The right flank of a cleaning robot has a removable cover panel. A dark frame is wanted round it, to back the panel's edges and close the joints to its neighbours. Coordinates: y ahead of the drive axle, z above the floor.

- Body surface: half width 286 at z = 260, 295 at 430, 285 at 700 and 256 at 1050, curving in toward both ends. All covers are 3 thick inside it, but the rear one stands 0.3 further out.
- Panel: about y = -85 to 520 and z = 204 to 1042. Its fixing points, at (60, 440), (440, 440), (60, 935) and (230, 935), stay free.
- Rear cover's edge at y = -135. Front cover's edge at y = 535 below z = 430, and near 588 at z = 700. Both lap over this part.
- Console seam: z = 1062 at y = -225, falling 8.5 degrees forward. Ahead of y = 5 the panel's top edge laps about 22 over the console.
- A drain hose with a 60 mm cap, centred at y = -128, is pulled out sideways between z = 430 and 975.
- Tyre: top at z = 250, y = 0.
- 300 a year, 5 to 40 °C.

It is a large, thin, curved frame at 300 a year: black ABS, 3 thick, vacuum formed over one tool and routed to outline.

Its outer face lies 3.1 under the body surface. That is the covers' thickness plus 0.1 for glue, so the panel bonds flat on it and the front and rear covers slide over it, with 0.1 to spare in front and 0.4 behind. The window leaves 25 or more under the panel for the bond along most of its edge, about 16 at the upper rear corner and 10 at the step in front, and keeps all four fixing points open. Along the top, ahead of y = 5, the panel's edge passes the frame and laps the console; the bond there is the 32 between window and seam.

The outline reaches y = -146, 11 behind the rear cover's edge. In front it goes to 560 low down and as far as 628 above, where the front cover's edge lies further forward. The top follows the console's seam with 1.5 to spare. Over the wheel the lower edge runs at z = 262, 12 above the tyre.

From z = 428 to 978 the rear edge is cut back to y = -94. The hose's cap reaches y = -98, so it comes out past the edge.

The wall is 3 everywhere, the corners included. Their inside reaches about 4 behind the program's plane x = 0, so the program cuts the part off at x = -5. A cut at x = 0 would give the corners flats in one plane, to lie on for trimming, but they would cost too much wall: it would run out to a thin edge at both rear corners, and be about 0.5 at the front edge near z = 520 and about 1 at the upper front corner. Without flats, the part is routed on a fixture shaped to its inside.

The model, in CadQuery:

```python
"""Right band. x = 0 lies 230 to the right of the robot's middle at the drive axle, and the part is turned 1.5 degrees about z, its front toward the middle."""

import math
import cadquery as cq


def sin(a):
    return math.sin(math.radians(a))


def cos(a):
    return math.cos(math.radians(a))


def tan(a):
    return math.tan(math.radians(a))


HULL = [(140, 271, -210, 679, 4.2), (260, 286, -219, 688, 3.9), (430, 295, -225, 692, 3.8), (700, 285, -227, 683, 4.1),
        (900, 270, -226, 669, 4.8), (1050, 256, -222, 652, 5.4), (1200, 239, -215, 628, 5.6)]
WAIST_Y = 330
NOSE_FULLNESS = 4
SKIN = 3  # formed wall
BOND = 0.1  # glue line between a band and its cover
RIM_Y = -225  # the seam between console and side bands falls toward the nose
RIM_Z = 1062
RIM_SLOPE = 8.5
DRAIN_NOTCH = [(206, 978), (206, 846), (229, 846), (229, 478)]
BAND = [(-146, 244, 8), (-80, 262, 60), (120, 262, 300), (500, 173, 100), (560, 173, 8), (560, 380, 20), (628, 420, 20), (628, 520, 100), (566, 900, 100)]
BAND_WINDOW = [(-60, 345, 30), (112, 317, 300), (465, 236, 20), (465, 400, 12), (512, 470, 12), (495, 500, 12), (495, 920, 30), (-60, 1003, 30)]
BAND_NOTCH_Y = -94
BAND_FOOT = (230, 1.5)
BAND_DEPTH = 5  # behind x = 0; the inside of the corners reaches about 4, and keeps its full wall


def steps(first, last, count):
    return [first + (last - first) * k / count for k in range(count + 1)]


def outline(corners):
    """A sketch through corners (u, v, radius)."""
    sketch = cq.Sketch().polygon([c[:2] for c in corners + corners[:1]])
    for u, v, radius in corners:
        sketch = sketch.reset().vertices(cq.selectors.NearestToPointSelector((u, v, 0))).fillet(radius)
    return sketch.reset()


def blend(rows, s):
    """The row at s, on a smooth curve through the given rows."""
    k = min(max(sum(r[0] <= s for r in rows) - 1, 0), len(rows) - 2)
    span = rows[k + 1][0] - rows[k][0]
    t = (s - rows[k][0]) / span

    def rate(i, c):
        a, b = rows[max(i - 1, 0)], rows[min(i + 1, len(rows) - 1)]
        return (b[c] - a[c]) / (b[0] - a[0]) * span
    return [(1 - t) ** 2 * ((1 + 2 * t) * rows[k][c] + t * rate(k, c)) + t * t * ((3 - 2 * t) * rows[k + 1][c] + (t - 1) * rate(k + 1, c)) for c in range(1, len(rows[0]))]


def hull_point(z, turn):
    half, tail, nose, fullness = blend(HULL, z)
    reach, n = (nose - WAIST_Y, NOSE_FULLNESS) if sin(turn) > 0 else (WAIST_Y - tail, fullness)
    r = (abs(cos(turn) / half) ** n + abs(sin(turn) / reach) ** n) ** (-1 / n)
    return cq.Vector(r * cos(turn), WAIST_Y + r * sin(turn), z)


def rib(z, places, inset):
    """Points of one level section of the hull, moved within that section so that they lie inset under it."""
    points = []
    for t in places:
        normal = (hull_point(z + 1, t) - hull_point(z - 1, t)).cross(hull_point(z, t + 0.1) - hull_point(z, t - 0.1)).normalized()
        within = cq.Vector(normal.x, normal.y, 0)
        points.append(hull_point(z, t) + within * (inset / within.dot(within)))
    return points


def hull(start, end, inset, low, high):
    """The body's shape between two bearings (0 is the right side, 90 the nose) and two heights."""
    wires = []
    for z in steps(low, high, max(round((high - low) / 110), 3)):
        points = rib(z, steps(start, end, 30), inset)
        wires.append(cq.Wire.assembleEdges([
            cq.Edge.makeSpline(points, parameters=list(range(len(points)))),
            cq.Edge.makeLine(points[-1], points[0]),
        ]))
    return cq.Workplane(obj=cq.Solid.makeLoft(wires))


def band_form(inset):
    x, splay = BAND_FOOT
    return (
        hull(-74, 66, SKIN + BOND + inset, 145, 1080)
        .translate((-x, 0, 0))
        .rotate((0, 0, 0), (0, 0, 1), splay)
    )


def band_outline():
    """The right band is cut back where the drain hose comes out."""
    top = [(y, RIM_Z - 1.5 - (y - RIM_Y) * tan(RIM_SLOPE), 8) for y in (BAND[-1][0], BAND[0][0])]
    high, low = DRAIN_NOTCH[0][1], DRAIN_NOTCH[-1][1] - 50
    notch = [(BAND[0][0], high, 4), (BAND_NOTCH_Y, high, 9), (BAND_NOTCH_Y, low, 9), (BAND[0][0], low, 4)]
    return outline(BAND + top + notch)


def across(sketch):
    """A side view, extruded through the band's wall."""
    return cq.Workplane("YZ", origin=(-BAND_DEPTH, 0, 0)).placeSketch(sketch).extrude(120)


band = (
    band_form(0)
    .cut(band_form(SKIN))
    .intersect(across(band_outline()))
    .cut(across(outline(BAND_WINDOW)))
)

result = band
```
